Hold a 3.8 kg battery in a mobile robot, upright or laid on its side for service; with two batteries in each robot, twenty holders are needed a year. From the centre of its footprint the case measures 151 mm lengthwise, 98 mm across and 95 mm high, with a 5 mm gap above it for a soft pad, and two posts with M6 threads in their tops stand 59 mm to each side across it, 100 mm high. Foam blocks 10 mm high, fixed to the floor, hold its foot on all four sides. Its terminals rise 65 mm from the centre toward one end and 35 mm to each side, and must stay free; the next battery, with the same holder, begins 13 mm beyond one end, and cases may be 2 mm oversize.

The posts stop movement across the battery but not along it. I therefore make a cross: one arm spans the posts, and the other runs lengthwise and turns down over both ends. Both arms are 30 mm wide, so the terminals stand free in the corners.

The ears are 154 mm apart inside, which leaves 1.5 mm at each end and takes an oversize case. They hang 18 mm down and overlap the case by 13 mm. Over the ears the clamp is 158 mm long, so two neighbours still clear each other by 6 mm.

It is laser-cut from 2 mm S235, bent twice round a 2 mm inner radius and zinc-plated. Even upside down, the battery's 37 N at the middle of the 118 mm span gives 37 × 118 / 4 / 20 = 55 MPa, against a yield of 235. Holes of 6.6 mm take up the scatter of the posts.

The model, in OpenSCAD:

```openscad
// Battery clamp. A cross on two pillars, with an ear over each end of the battery.
//
// x runs lengthwise; z = 0 is at the pillars' tops, 100 mm above the battery's footprint.

$fn = 96;
eps = 0.01;

CLEAR_6 = 6.6; // ISO 273 clearance hole
BATTERY = [151, 98, 95];
CLAMP_T = 2;
CLAMP_W = 30;
CLAMP_L = 138;
CLAMP_PITCH = 118;
CLAMP_PLAY = 1.5;
CLAMP_EAR = 18;
CLAMP_HOLES = [[0, CLAMP_PITCH / 2], [0, -CLAMP_PITCH / 2]];

// A flat piece from its outline, with holes of one diameter at the given places.
module plate(thickness, diameter, places) {
    linear_extrude(thickness)
        difference() {
            children();
            for (place = places)
                translate(place) circle(d = diameter);
        }
}

module rounded(size, radius) {
    offset(r = radius)
        square([size.x - 2 * radius, size.y - 2 * radius], center = true);
}

// A rectangle hanging from y = 0, with its two upper corners rounded.
module arch(width, height, radius) {
    hull() {
        for (side = [-1, 1])
            translate([side * (width / 2 - radius), -radius]) circle(radius);
        translate([-width / 2, -height]) square([width, height - radius]);
    }
}

end = BATTERY[0] / 2 + CLAMP_PLAY;
t = CLAMP_T;

module arm() {
    difference() {
        translate([0, t]) arch(2 * (end + t), CLAMP_EAR + t, 2 * t);
        arch(2 * end, CLAMP_EAR + eps, t);
    }
}

union() {
    rotate([90, 0, 0])
        linear_extrude(CLAMP_W, center = true) arm();
    plate(t, CLEAR_6, CLAMP_HOLES) rounded([CLAMP_W, CLAMP_L], 5);
}
```
